- Reaches from a gripper's left jaw along the side of a microplate and carries the gripping shoe.
- Datum: the jaw's front face, the gripper's mid-plane, and the height of the jaw's screws, with a plate gripped. x forward, y outward, z up.
- Jaw: M3 threads at y = 19.5 and 26.5, and 2 mm locating pins, a round one at y = 14.5 and a diamond one at y = 31.5. Its face spans y = 12 to 34 and z = -4.7 to 6.3.
- Shoe: straddles the finger and sits on its top at x = 103, y = 48.8, z = -19, with an M2.5 screw from above. It takes a bar 4.76 mm thick and 8 mm high, and can be set 0.35° inward.
- The plate's lid reaches y = 42.6.
- Grip: 25 N outward at the shoe.
- Laboratory air, wiped with disinfectant.
- 1,500 a year.

Disinfectant attacks zinc plating, so I use 304 stainless. The 4.76 mm plate fits the shoe.

The finger needs a step down of 23 mm and a turn of 90°. The step lies in the plane of the blade, so the laser cuts it into the blank. Only the turn from tab to blade is bent, once, at 6 mm inside radius. The blade's inner face then runs at y = 46.4 mm, 3.8 mm clear of the lid.

The blade is 8 mm high. Grip bends it about the tab: 25 x 100 / (8 x 4.76² / 6) = 83 MPa, well below the yield of 304. With the bend and the tab, its end turns outward by about 0.6° under that load. The shoe, set 0.35° inward, takes up over half of that.

Two 3.4 mm holes take the screws. Two reamed 2 mm holes set the position, so a replaced finger needs little teaching. The M2.5 thread for the shoe goes right through.

The model, in CadQuery:

```python
"""Left finger. The origin lies on the gripper's mid-plane, 66 mm behind the jaw's front face and 10.26 mm above the jaw's screws."""

import math
import cadquery as cq

PLATE = 4.76
CLEAR = {2: 2.4, 2.5: 2.9, 3: 3.4, 4: 4.5, 5: 5.5, 6: 6.6, 10: 12}
JAW_DOWEL = (2, 8)

BRACKET_TOP = 30
BEND_R = 6
GRIPPER_X = 57
GRIPPER_SIZE = (38, 72, 29)
JAW_SIZE = (18, 22, 11)
JAW_HOLES = (19.5, 26.5)
JAW_PINS = (14.5, 31.5)
GRIPPER_TOP = BRACKET_TOP - PLATE
FINGER_ROOT, FINGER_TAB, FINGER_HIGH = GRIPPER_X + JAW_SIZE[0] / 2, 11, 8
FINGER_Z, CRANK_FROM, CRANK_TO, CRANK_DROP, CRANK_R, FINGER_END = GRIPPER_TOP - GRIPPER_SIZE[2] - 6.5, 129, 143, 23, 9, 184
PLATE_X = 169
PLATE_BODY = 82.8
SHOE_WEB = 2.5
SHOE_LEDGE = 1
PAD_SIZE = (36, 3, 1.5)
FINGER_Y = PLATE_BODY / 2 + PAD_SIZE[2] + SHOE_LEDGE + SHOE_WEB
FINGER_LOW = FINGER_Z - CRANK_DROP + FINGER_HIGH / 2  # top of a finger's end, where the shoe sits


def finger_side(start):
    """A finger seen from the side, from start to its tip: level, cranked down, and level again."""
    half = FINGER_HIGH / 2
    miter = half * math.tan(math.atan2(CRANK_DROP, CRANK_TO - CRANK_FROM) / 2)
    low = FINGER_Z - CRANK_DROP
    upper = [(CRANK_FROM + miter, FINGER_Z + half), (CRANK_TO + miter, low + half)]
    lower = [(CRANK_TO - miter, low - half), (CRANK_FROM - miter, FINGER_Z - half)]
    side = (
        cq.Workplane("XZ", origin=(0, FINGER_Y, 0))
        .polyline([
            (start, FINGER_Z + half), *upper, (FINGER_END, low + half),
            (FINGER_END, low - half), *lower, (start, FINGER_Z - half),
        ])
        .close()
        .extrude(-PLATE)
    )
    radii = (CRANK_R + half, CRANK_R - half, CRANK_R + half, CRANK_R - half)
    for (x, z), r in zip(upper + lower, radii):
        corner = cq.selectors.NearestToPointSelector((x, FINGER_Y + PLATE / 2, z))
        side = side.edges("|Y").edges(corner).fillet(r)
    return side


bend = FINGER_ROOT + PLATE + BEND_R

# tab and bend
finger = (
    cq.Workplane("XY", origin=(0, 0, FINGER_Z))
    .moveTo(FINGER_ROOT, FINGER_TAB)
    .lineTo(FINGER_ROOT + PLATE, FINGER_TAB)
    .lineTo(FINGER_ROOT + PLATE, FINGER_Y - BEND_R)
    .tangentArcPoint((bend, FINGER_Y), relative=False)
    .lineTo(bend + 1, FINGER_Y)
    .lineTo(bend + 1, FINGER_Y + PLATE)
    .lineTo(bend, FINGER_Y + PLATE)
    .tangentArcPoint((FINGER_ROOT, FINGER_Y - BEND_R), relative=False)
    .close()
    .extrude(FINGER_HIGH / 2, both=True)
    .union(finger_side(bend))
)

# jaw holes and dowel holes
jaw_face = cq.Workplane("YZ", origin=(FINGER_ROOT + PLATE, 0, FINGER_Z))
finger = (
    finger.copyWorkplane(jaw_face)
    .pushPoints([(y, 0) for y in JAW_HOLES])
    .hole(CLEAR[3], PLATE + 0.5)
    .copyWorkplane(jaw_face)
    .pushPoints([(y, 0) for y in JAW_PINS])
    .hole(JAW_DOWEL[0], PLATE + 0.5)
)

# shoe thread
finger = (
    finger.copyWorkplane(cq.Workplane("XY", origin=(PLATE_X, FINGER_Y + PLATE / 2, FINGER_LOW)))
    .pushPoints([(0, 0)])
    .hole(2.5, FINGER_HIGH + 1)
)

result = finger
```
